Under a spraying drone, a square cross beam lies on two round braces, one at each side, and is bolted down to them. Design the piece that goes between beam and brace.

With the brace's axis as datum: the brace is a thin-walled tube, 16 mm outside, running fore and aft. The beam is 20 mm square, runs across it at a right angle, and its underside is 11 mm above the axis. One M5 bolt passes vertically through beam and brace, with its nut under the brace. The beam carries about 2 kg of pumps and radar, so a 2 g landing brings roughly 20 N to each side; the bolt's clamping force is far larger. The beam mustn't rock on the brace. Wet and dirty surroundings; 20,000 pieces a year.

Flat beam on round tube would touch at a line, rock, and dent the thin wall as the bolt is tightened. A block with a matching groove spreads the clamping force over the tube's top. It does nothing for the underside, where the flat nut would still dent the round wall: a saddle washer for 16 mm tube must go under the nut. The model still lacks this washer.

The section is 24 mm wide and reaches from 2 to 11 mm above the brace's axis. Its round groove therefore covers nearly the whole upper half of the tube, with 3 mm of metal over the crown. It stops short of the tube's middle, but that alone doesn't seat it on the crown: a groove of just 16 mm has no play, and on a tube only 0.1 mm over size it rides on its two lower edges, 0.14 mm clear of the crown. The groove is therefore 16.3 mm in diameter, give or take 0.2, with its top kept 8 mm above the axis. Along the brace it is 20 mm long, the same as the beam's width.

This section is constant along its length, so it can be extruded in 6063-T6 and sawn into slices; only the 5.5 mm bolt hole is drilled. Tumbling takes off the saw burrs, and anodising protects it in the wet.

The model, in build123d:

```python
"""Beam saddle. A length of profile between the round brace and the square beam"""

import math
from build123d import *

CLEAR = {3: 3.4, 4: 4.5, 5: 5.5, 6: 6.6}  # clearance holes, ISO 273
SKID_D = 16
BEAM = 20
SADDLE_H = 11
SADDLE_W = 24
GROOVE_PLAY = 0.3  # seats the groove on the crown, even of a tube slightly over size


def sin(degrees):
    return math.sin(math.radians(degrees))


def tan(degrees):
    return math.tan(math.radians(degrees))


CUT = Mode.SUBTRACT


def rounded(corners, radius=0):
    """A polygon with round corners; a third number is that corner's own radius."""
    spots, arcs, ends = [Vector(*corner[:2]) for corner in corners], [], []
    for before, spot, after, corner in zip([spots[-1], *spots], spots, [*spots[1:], spots[0]], corners):
        r, a, b = corner[2] if len(corner) > 2 else radius, (before - spot).normalized(), (after - spot).normalized()
        half = a.get_angle(b) / 2
        ends.append((spot + a * (r / tan(half)), spot + b * (r / tan(half))))
        arcs.append([Edge.make_three_point_arc(ends[-1][0], spot + (a + b).normalized() * (r / sin(half) - r), ends[-1][1])] if r else [])
    edges = [edge for arc, here, there in zip(arcs, ends, [*ends[1:], ends[0]]) for edge in (*arc, Edge.make_line(here[1], there[0]))]
    face = Face(Wire(edges))
    return face if face.normal_at().Z > 0 else rounded(corners[::-1], radius)


def oblong(x0, x1, y0, y1, radius=0):
    return rounded([(x0, y0), (x1, y0), (x1, y1), (x0, y1)], radius)


def discs(diameter, centres=((0, 0),)):
    with BuildSketch() as sketch:
        with Locations(*centres):
            Circle(diameter / 2)
    return sketch.sketch


def prism(sketch, start, end, draft=0, on=Plane.XY, mode=Mode.ADD):
    """Extrudes a sketch from one height over a plane to another, narrowing by the draft."""
    with BuildPart() as feature:
        extrude(sketch, amount=abs(end - start), dir=(0, 0, 1), taper=draft)
    add(on.offset(start).location * (feature.part if end > start else feature.part.mirror(Plane.XY)), mode=mode)


def holes(diameter, start, end, centres=((0, 0),), on=Plane.XY, draft=0):
    prism(discs(diameter, centres), start, end, draft, on, CUT)


with BuildPart() as saddle:
    prism(oblong(-SADDLE_W / 2, SADDLE_W / 2, 2, SADDLE_H, 1), -BEAM / 2, BEAM / 2, on=Plane.XZ)
    holes(SKID_D + GROOVE_PLAY, -BEAM, BEAM, [(0, -GROOVE_PLAY / 2)], Plane.XZ)  # its top stays at the tube's crown
    holes(CLEAR[5], 0, SADDLE_H)

result = saddle.part
```
